A pilot steers a quadcopter by its nose camera and sets the tilt by hand before a flight. One plate on each side of the camera holds it. Distances are forward from the aircraft's centre and up from the deck's upper face.

- The deck is 2.5 mm thick. The roof is 2 mm thick and lies on posts 35 mm high.
- Both have slots 2.1 mm wide and 6.1 mm long, at 74 and 62 mm forward.
- The tilt axis is 79 mm forward and 19.85 mm up.
- Each side of the camera has two M2 threads: one on the axis, the other 7 mm below it when the camera is level.
- The lens is 12 mm across and reaches 13 mm ahead of the axis; it needs cover from the side.
- Travel: level to 40 degrees up, with a stop at each end. The setting must hold in flight.
- 10,000 a year, one shape for both sides.

To save screws, I let the roof clamp the plate. Square tabs drop into the slots, and the shoulders stand 35.08 mm apart, 0.08 mm more than the posts, so the roof's screws pinch the plate. Errors of 0.1 mm on each could leave the plate loose, so the shoulders must be held to 0.04 mm either way and the posts to 0.03 mm, which leaves at least 0.01 mm of pinch. Round reliefs of 1 mm radius beside each tab let the shoulders seat.

It is routed from 2 mm phenolic laminate, which fills the slots with 0.1 mm of play. Ordinary sheet varies by about 0.15 mm either way, and at 2.15 mm it would not enter the slots, so it must be bought sanded to 2 mm within 0.05 mm.

The upper camera screw turns in a 2.2 mm hole. The lower one runs in a curved slot of 7 mm radius. The slot's centreline spans 38.4 degrees, and the screw's play adds 0.8 degrees at each end, which gives the 40 degrees. Tightening the screws clamps the camera by friction.

The nose of the plate reaches about 14 mm ahead of the axis, level with the lens, to take a knock from the side. A three-cornered window saves weight.

CAD program (build123d, mm):

```python
"""Camera plate. Drawn flat: x runs aft from the aircraft's centre and y up from the ground, so the deck's upper face is at y = 12.65."""

from build123d import *

SIDES = (1, -1)
M2_CLEAR = 2.2
HEAD_H = 1.65
BELLY_T = BRACE_T = 2.5
ARM_T, MAIN_T, TOP_T, CAMERA_PLATE_T = 6, 2.5, 2, 2
STANDOFF_L = 35
Z_BELLY = HEAD_H
Z_ARM = Z_BELLY + BELLY_T
Z_MAIN = Z_ARM + ARM_T
Z_DECK = Z_MAIN + MAIN_T
Z_ROOF = Z_DECK + STANDOFF_L
Z_TOP = Z_ROOF + TOP_T
CAMERA_Y = -79
CAMERA_Z = 32.5
TILT_MOST = 40
TABS_Y = (-74, -62)
TAB_L = 6
RELIEF_R = 1
PINCH = 0.08  # the side plates stand so much higher than the standoffs, and the top screws clamp them
Z_FOOT, Z_SHOULDER = Z_DECK - PINCH / 2, Z_ROOF + PINCH / 2
CAMERA_PLATE_NOSE = [(-81.5, Z_SHOULDER, 3), (-90, 42.5, 8), (-93.5, 34, 10), (-92.5, 26, 2), (-85.5, 21.5, 4), (-80.5, Z_FOOT, 0)]
CAMERA_PLATE_BACK = [(-55.5, Z_FOOT, 0), (-55.5, 17, 2), (-60.5, 24, 6), (-60.5, 37, 6), (-55.5, 44, 2), (-55.5, Z_SHOULDER, 0)]
CAMERA_WINDOW = [(-71.5, 38.5, 1.5), (-64, 34, 1.5), (-69.5, 19.5, 1.2)]
TILT_ARM, TILT_SLOT_SPAN = 7, TILT_MOST - 1.6  # a second screw runs in a curved slot, whose ends stop the tilt


def outline(corners):
    """A face from corners given as x, y and radius."""
    with BuildSketch(mode=Mode.PRIVATE) as sketch:
        with BuildLine():
            FilletPolyline([c[:2] for c in corners], radius=[c[2] for c in corners], close=True)
        make_face()
    face = sketch.face()
    return face if face.normal_at().Z > 0 else -face


def curved_slot(radius, span, width):
    """A slot round the origin, with its middle on +x."""
    with BuildSketch(mode=Mode.PRIVATE) as slot:
        SlotArc(Edge.make_circle(radius, start_angle=-span / 2, end_angle=span / 2), width)
    return slot.sketch


with BuildPart() as plate:
    with BuildSketch():
        add(outline(CAMERA_PLATE_NOSE + CAMERA_PLATE_BACK))
        with Locations(*[(at, (Z_MAIN + Z_DECK) / 2) for at in TABS_Y]):
            Rectangle(TAB_L, MAIN_T)
        with Locations(*[(at, (Z_ROOF + Z_TOP) / 2) for at in TABS_Y]):
            Rectangle(TAB_L, TOP_T)
        with Locations(*[(at + s * (TAB_L / 2 + RELIEF_R), level) for at in TABS_Y for s in SIDES for level in (Z_FOOT, Z_SHOULDER)]):
            Circle(RELIEF_R, mode=Mode.SUBTRACT)  # reliefs let the shoulders seat
        add(outline(CAMERA_WINDOW), mode=Mode.SUBTRACT)
        with Locations(Location((CAMERA_Y, CAMERA_Z), -90 - TILT_MOST / 2)):
            add(curved_slot(TILT_ARM, TILT_SLOT_SPAN, M2_CLEAR), mode=Mode.SUBTRACT)
    extrude(amount=CAMERA_PLATE_T)
    with Locations((CAMERA_Y, CAMERA_Z)):
        Hole(M2_CLEAR / 2)

result = plate.part
```
